- Raises a wafer chuck 12 mm in half a turn of a stepper motor, and gives a brake its rubbing face.
- Datum: the motor's mounting face and shaft axis.
- Shaft: 6.35 mm, ending at 21 mm, with a flat 0.5 mm deep over its last 15 mm.
- Ball bearing 20 x 27 x 4 mm, at 16 to 20 mm from the face. A flat tappet rides on its outer ring. The inner ring is 23.45 mm across outside.
- Brake ring: 36 mm outside, 29 mm bore, dry phenolic. A spring presses it away from the motor with 15 N; its face must be met at 5.3 mm.
- Room: a 38.2 mm bore round the axis up to 6 mm from the face; a floor 20 mm below the axis.
- Load: 10 N of weight and spring, plus 15 N from test needles at 75° above level. Beyond that point, hardly any lift may remain.
- Clean room, two shifts; 60 a year.

A 12 mm stroke in half a turn means an eccentric of 6 mm. At 75° it has risen 11.8 mm, so only 6 x (1 - sin 75°) = 0.2 mm of lift remains. The bearing reaches 6 + 13.5 = 19.5 mm below the axis, just above the floor.

One piece carries three things in a row:
- A disc 36 mm across and 1.7 mm thick covers the brake ring. With a friction of 0.33, to be tested, the brake holds 15 N x 0.33 x 16 mm = 0.08 N m; the load asks 10 N x 6 mm = 0.06 N m.
- A hub 7 mm long, with an M3 set screw onto the shaft's flat. Its 6.75 mm radius just buries a 4 mm screw.
- The bearing's seat, ground to 20.01 mm for a light press. A 22 mm shoulder behind it touches the inner ring only.

Between seat and shaft hole the wall thins to 0.8 mm, so the drive is taken at the hub.

The bearing does the rolling, so the cam needs no hardening. Stainless 303 mills well and leaves the brake face bare, with no coating to wear off.

The model, in OpenSCAD:

```openscad
// Lift cam. z runs along the shaft, away from the motor; z = 0 is the start of the hub, 7 mm from the motor's mounting face.

$fn = 96;

SHAFT_23 = 6.35;
CAM_THROW = 6;
CAM_D = 20;
BRAKE_DISC_D = 36;
BRAKE_DISC_T = 1.7;
CAM_ZS = [7, 9, 14];
CAM_SEAT = CAM_D + 0.01;

hub = CAM_ZS[0];
shoulder = CAM_ZS[1];
end = CAM_ZS[2];
eps = 0.01;

module lobe() {
    hull() {
        translate([-CAM_THROW, 0]) circle(d = CAM_D + 2);
        circle(r = 6.75);
    }
}

module cam() {
    difference() {
        union() {
            linear_extrude(hub) lobe();
            translate([0, 0, -BRAKE_DISC_T])
                cylinder(d = BRAKE_DISC_D, h = BRAKE_DISC_T);
            translate([-CAM_THROW, 0, hub])
                cylinder(d = CAM_D + 2, h = shoulder - hub);
            translate([-CAM_THROW, 0, shoulder])
                cylinder(d = CAM_SEAT, h = end - shoulder);
        }
        translate([0, 0, -BRAKE_DISC_T - eps])
            cylinder(d = SHAFT_23, h = end + BRAKE_DISC_T + 2 * eps);
        translate([0, 0, 3.5])
            rotate([0, 90, 0])
                cylinder(d = 3, h = 8);
    }
}

cam();
```
